- Passes drive from a small motor's pinion to the next gear in a robot vacuum's wheel gearbox.
- Heights are from the gearbox's gear floor.
- Turns on a fixed, hardened 2 mm pin.
- Driven by a brass pinion: 12 teeth, module 0.5, 25 degree pressure angle, shift +0.15, centre distance 10.25, height 3.2 to 6.4.
- Drives a 36-tooth acetal wheel: module 0.5, shift -0.15, centre distance 12.5, height 0 to 3.2.
- Reduction wanted: 29 to 12 at the first mesh; 14 teeth drive the second.
- End faces to run between: bosses of radius 2.2 at heights -0.2 and 6.0.
- Motor: 8,500 rpm free, 28 mN m at stall.
- Greased, closed case; quiet running matters.
- Quantity: 200,000 a year.

This is the fastest plastic gear, at 8,500 × 12 / 29 = 3,500 rpm, and a lightly loaded one: 28 mN m / 3 mm = 9.3 N on its wheel teeth. Unfilled PA6 suits that. It runs quietly on brass and is a different plastic from the acetal wheel that it drives.

Wheel and pinion are moulded as one piece, parted where they meet. The 14-tooth pinion is 3.6 long and covers the whole 3.2 face of its partner. The 29-tooth wheel above it is 2.6 wide and lies wholly within the brass pinion's height.

The wheel's top is at 6.2, but the upper boss comes down to 6.0. A recess in the wheel therefore has its hub 0.4 below the rim, where the boss reaches in and leaves 0.2 of play. The recess also evens the sections, with a web of 1.6 and a rim of 1.5 under the teeth. The bore is 2.1.

The part in CadQuery (millimetres):

```python
"""First gear."""

from math import acos, atan2, cos, degrees, hypot, pi, radians, sin, sqrt, tan
import cadquery as cq


def polar(centre, radius, angle):
    return centre[0] + radius * cos(radians(angle)), centre[1] + radius * sin(radians(angle))


STAGES = (0.5, 12, 29), (0.5, 14, 36), (0.7, 10, 32), (0.8, 10, 32)
PRESSURE_ANGLE = 25
SHIFT, BACKLASH, ROOT_FILLET, TOPPING = 0.15, 0.2, 0.35, 0.1  # in modules; the pinions' tips are topped to keep a land
THRUST_D = 4.6
GEAR_WEB = 1.6
GEAR_RIM = 1.5
GEAR_LEVELS = (3.6, 6.2), (3.2, 11.8), (7.3, 12.1)  # step and length of each compound gear
HUB_SINKS = 0.4, 1.2, 1.6  # each wheel's thrust face lies below its rim, so that the pin's boss reaches into it
GEAR_BORE = 2.1


def teeth(module, count, shift, height, topping=0):
    """An involute spur gear with filleted roots and a tooth on +x."""
    angle, pitch = radians(PRESSURE_ANGLE), module * count / 2
    base, root, tip = pitch * cos(angle), pitch - module * (1.25 - shift), pitch + module * (1 + shift - topping)
    involute = lambda a: tan(a) - a
    half_gap = lambda r: 180 / count - degrees((pi / 2 + 2 * shift * tan(angle) - BACKLASH / 2) / count + involute(angle) - involute(acos(min(base / r, 1))))

    # the root fillet touches the flank at radius start, and the root circle at angle heading
    fillet = ROOT_FILLET * module
    reach = root + fillet
    roll = sqrt(max(reach**2 - base**2, 0)) - fillet
    start = hypot(base, roll) if roll > 0 else sqrt(reach**2 - fillet**2)
    lean = acos(min(base / start, 1))
    heading = half_gap(start) - degrees(atan2(fillet * cos(lean), start + fillet * sin(lean)))
    foot = polar((0, 0), root, heading)
    middle = polar(polar((0, 0), reach, heading), fillet, (half_gap(start) + degrees(lean) + heading + 270) / 2)

    radii = [start + (tip + 0.1 * module - start) * k / 8 for k in range(9)]
    flank = [polar((0, 0), r, half_gap(r)) for r in radii]
    opposite = lambda point: (point[0], -point[1])
    gap = (
        cq.Workplane()
        .moveTo(*opposite(foot))
        .threePointArc((root, 0), foot)
        .threePointArc(middle, flank[0])
        .spline(flank[1:], includeCurrent=True)
        .threePointArc((radii[-1], 0), opposite(flank[-1]))
        .spline([opposite(point) for point in flank[-2::-1]], includeCurrent=True)
        .threePointArc(opposite(middle), opposite(foot))
        .close()
        .extrude(height)
        .val()
    )
    gaps = cq.Workplane().polarArray(0, 180 / count, 360, count).eachpoint(lambda loc: gap.moved(loc))
    return cq.Workplane().circle(tip).extrude(height).cut(gaps)


def pinion_teeth(stage, height):
    return teeth(STAGES[stage][0], STAGES[stage][1], SHIFT, height, TOPPING)


def wheel_teeth(stage, height):
    return teeth(STAGES[stage][0], STAGES[stage][2], -SHIFT, height)


def root_radius(stage):
    return STAGES[stage][0] * (STAGES[stage][2] / 2 - 1.25 - SHIFT)


def recess(inner, outer, face, depth, sink):
    """A ring sunk into a gear's top face, with the hub inside it sunk less."""
    lean, floor, hub = depth * 0.1, face - depth, face - sink
    return (
        cq.Workplane("XZ")
        .polyline([(outer, face), (outer - lean, floor), (inner + lean, floor), (inner, hub), (0, hub), (0, face)])
        .close()
        .revolve(360, (0, 0, 0), (0, 1, 0))
        .faces("<Z")
        .edges()
        .fillet(0.3)
    )


stage = 0

step, length = GEAR_LEVELS[stage]
gear = (
    wheel_teeth(stage, length - step)
    .translate((0, 0, step))
    .union(pinion_teeth(stage + 1, step))
    .cut(recess(THRUST_D / 2, root_radius(stage) - GEAR_RIM, length, length - step - GEAR_WEB, HUB_SINKS[stage]))
    .cut(cq.Workplane().circle(GEAR_BORE / 2).extrude(length))
)
gear = (
    gear.edges("%CIRCLE")
    .filter(lambda edge: abs(edge.radius() - GEAR_BORE / 2) < 0.01)
    .chamfer(0.2)
)

result = gear
```
